The glowing left front corner of a robot's tower, lit by a thin rod behind it. x runs forward from the drive axle, y left, z up from the floor.

The side panel's front edge runs from x 160 at z 367 through x 112 at z 460 to x 70 at z 886, its knee rounded to 150 mm; your part is glued against it. The front panel ends at y 149 and must stay removable. Both are 3 mm thick; skins run flush. Behind the glued seam, from z 386 to 856, clear tape 1 mm thick laps it by 12 mm each way and holds a clear 3 mm backing. This runs on round the corner to 12 mm behind the front panel's edge, and is not fixed to that panel.

At x -75 that skin is at y 171.5, crowned to 1,500; in front it leans back 7.5 degrees from x 199, z 367, crowned to 460. Corner radius 39. Below z 470 the skin flares by about 8 and the radius tightens to 20. The top cover's seam falls forward at 12 degrees through x 70, z 886. Below, the waist trim ends level at z 367.

Light knocks; 1,000 a year.

The strip has to spread the light of a thin rod and carry the skin round a corner. Opal acrylic does the first; a sheet vacuum-formed over a one-sided tool does the second at little tooling cost.

The wall is 3 mm, like both neighbours, so the outside runs through without a step. The corner follows the given skin from the 20 mm radius at the foot to 39 mm above.

A router cuts the formed sheet to its outline. Along the side panel it leaves 0.2 mm, a bond line that follows the same bent edge and rounded knee. This bond is only 3 mm wide, and a knock on the free edge works on it with a lever of some 40 mm. The strip must therefore not go without the taped backing, which bridges the joint and shares that load. Along the front panel the edge stands at y 149.3. That open gap of 0.3 mm lets the front come off without touching the strip. The upper edge follows the sloping seam, 0.3 mm below it; the lower one lies level, 0.3 mm above the waist trim.

There are no holes, ribs or lugs: each would show as a shadow when the rod is lit.

CAD program (build123d, mm):

```python
"""Left light strip."""

import math
from functools import cache
from build123d import *

WALL, SEAM, BOND = 3, 0.3, 0.2  # wall of the covers, gap between two covers, bond line
FAR = 1200
FOOT_Z, FLARE_Z, HEAD_Z = 367, 470, 900
REAR_X, HEAD_FRONT, FRONT_LEAN, HALF_WIDTH = -192, 129, 7.5, 171.5
FLARE_FRONT, FLARE_SIDE = 8, 8.5
SIDE_R, SIDE_X, REAR_R, FRONT_R, FRONT_CORNER, FOOT_CORNER, REAR_CORNER = 1500, -75, 900, 460, 39, 20, 42
HEAD_X = -38  # x at which the top seam's height is SEAM_Z
SEAM_Z = 909
SEAM_SLOPE = 12
BACK_SEAM_X, FRONT_HALF = -170, 149
BACKING_LAP = 12
BACKING_Z = (386, 856)
STRIP_EDGE = [(160, FOOT_Z), (112, 460), (70, 886)]  # x, z of the light strip's rear edge
COLLAR_Z, COLLAR_R, CHIN_R, COLLAR_EDGE_Z, COLLAR_BLEND = 884, 90, 79, (863, 871), 14
ARCH_Z = 32
WINDOW_R = 199
WINDOW_Z = 110
DOOR_Z = (403, 859)
DOOR_GAP = 3
OPENING_HALF = 134.5


def tan(degrees):
    return math.tan(math.radians(degrees))


def seam_z(x):
    return SEAM_Z - (x - HEAD_X) * tan(SEAM_SLOPE)


def prism(face, way):
    return Solid.extrude(face, Vector(way) * FAR)


def plan(z, rear, front, half, corner, wall=0.0, crown=SIDE_R):
    """Level outline: crowned front, sides and back, with round corners."""
    def meet(a, ra, b, rb, way):
        d, u = (b - a).length, (b - a).normalized()
        along = (ra * ra - rb * rb + d * d) / (2 * d)
        return a + u * along + Vector(-u.Y, u.X) * way * math.sqrt(ra * ra - along * along)

    def arc(centre, p, q):
        return p, centre + ((p + q) / 2 - centre).normalized() * (p - centre).length, q

    side, nose, tail = Vector(SIDE_X, half - crown), Vector(front - FRONT_R, 0), Vector(rear + REAR_R, 0)
    a, b = meet(side, crown - corner, nose, FRONT_R - corner, -1), meet(side, crown - REAR_CORNER, tail, REAR_R - REAR_CORNER, 1)
    p = [c + (c - big).normalized() * (r - wall) for c, big, r in ((a, nose, corner), (a, side, corner), (b, side, REAR_CORNER), (b, tail, REAR_CORNER))]
    left = [arc(a, p[0], p[1]), arc(side, p[1], p[2]), arc(b, p[2], p[3])]
    right = [[Vector(v.X, -v.Y) for v in points[::-1]] for points in left[::-1]]
    arcs = [arc(nose, right[-1][-1], p[0]), *left, arc(tail, p[3], right[0][0]), *right]
    return Wire([Edge.make_three_point_arc(*(v + Vector(0, 0, z) for v in points)) for points in arcs])


def tower_row(z):
    flare = (max(FLARE_Z - z, 0) / (FLARE_Z - FOOT_Z)) ** 2
    return REAR_X, HEAD_FRONT + (HEAD_Z - z) * tan(FRONT_LEAN) + FLARE_FRONT * flare, HALF_WIDTH + FLARE_SIDE * flare, FRONT_CORNER + (FOOT_CORNER - FRONT_CORNER) * flare


@cache
def tower(wall=0.0):
    return Solid.make_loft([plan(z, *tower_row(z), wall) for z in range(340, 1000, 40)])


def strip_x(z):
    (x0, z0), (x1, z1) = STRIP_EDGE[:2] if z < STRIP_EDGE[1][1] else STRIP_EDGE[1:]
    return x0 + (x1 - x0) * (z - z0) / (z1 - z0)


def outline_of(name):
    """Trim outlines of the formed covers, as seen along their pull."""
    low, knee = FOOT_Z + SEAM, STRIP_EDGE[1]
    with BuildSketch(Plane.YZ if name in ("front", "back") else Plane.XZ) as outline:
        if name in ("side", "strip"):
            gap, end = (0, BACK_SEAM_X) if name == "side" else (BOND, 200)
            edge = [(strip_x(z) + gap, z) for z in (low, knee[1], seam_z(STRIP_EDGE[2][0]) - SEAM)]
            Polygon(*edge, (end, seam_z(end) - SEAM), (end, low), align=None)
            fillet(outline.vertices().sort_by_distance((*knee, 0))[0], 150 - gap)
        elif name in ("backing", "tape"):
            rear, front = ([(strip_x(z) + k * BACKING_LAP, z) for z in (BACKING_Z[0], knee[1], BACKING_Z[1])] for k in (-1, 1))
            Polygon(*rear, *(front[::-1] if name == "tape" else [(200, z) for z in BACKING_Z[::-1]]), align=None)
            fillet([v for v in outline.vertices() if BACKING_Z[0] + 1 < v.Y < BACKING_Z[1] - 1], 150)
        elif name == "front":
            Polygon((-FRONT_HALF, low), (FRONT_HALF, low), (FRONT_HALF, COLLAR_EDGE_Z[1]), (CHIN_R, COLLAR_EDGE_Z[0]), (-CHIN_R, COLLAR_EDGE_Z[0]), (-FRONT_HALF, COLLAR_EDGE_Z[1]), align=None)
            with Locations((0, COLLAR_Z)):
                Circle(COLLAR_R, mode=Mode.SUBTRACT)
            fillet([v for v in outline.vertices() if v.Y > HEAD_Z - 50 and COLLAR_R - 10 < abs(v.X) < COLLAR_R - 0.1], COLLAR_BLEND)
        elif name == "back":
            with BuildLine():
                rim = ThreePointArc((-165, seam_z(BACK_SEAM_X) - 1), (0, seam_z(REAR_X + WALL) - SEAM), (165, seam_z(BACK_SEAM_X) - 1))
                Polyline(rim @ 1, (165, low), (-165, low), rim @ 0)
            make_face()
            with Locations((0, sum(DOOR_Z) / 2)):
                RectangleRounded(2 * OPENING_HALF, DOOR_Z[1] - DOOR_Z[0] + 2 * DOOR_GAP, DOOR_GAP + 0.5, mode=Mode.SUBTRACT)
        else:  # another cover's window, not used here
            with Locations((0, ARCH_Z)):
                Circle(WINDOW_R)
            with Locations((0, WINDOW_Z)):
                Rectangle(FAR, FAR, align=(Align.CENTER, Align.MIN), mode=Mode.INTERSECT)
            fillet(outline.vertices(), 12)
    return outline.sketch.face()


@cache
def make_strip_right():
    with BuildPart() as strip:
        add(tower() & prism(Pos(0, -FRONT_HALF - SEAM, 0) * outline_of("strip"), (0, -1, 0)))
        add(tower(WALL), mode=Mode.SUBTRACT)
    return strip.part


shape = make_strip_right()

with BuildPart() as piece:
    add(shape)
    mirror(about=Plane.XZ, mode=Mode.REPLACE)

result = piece.part
```
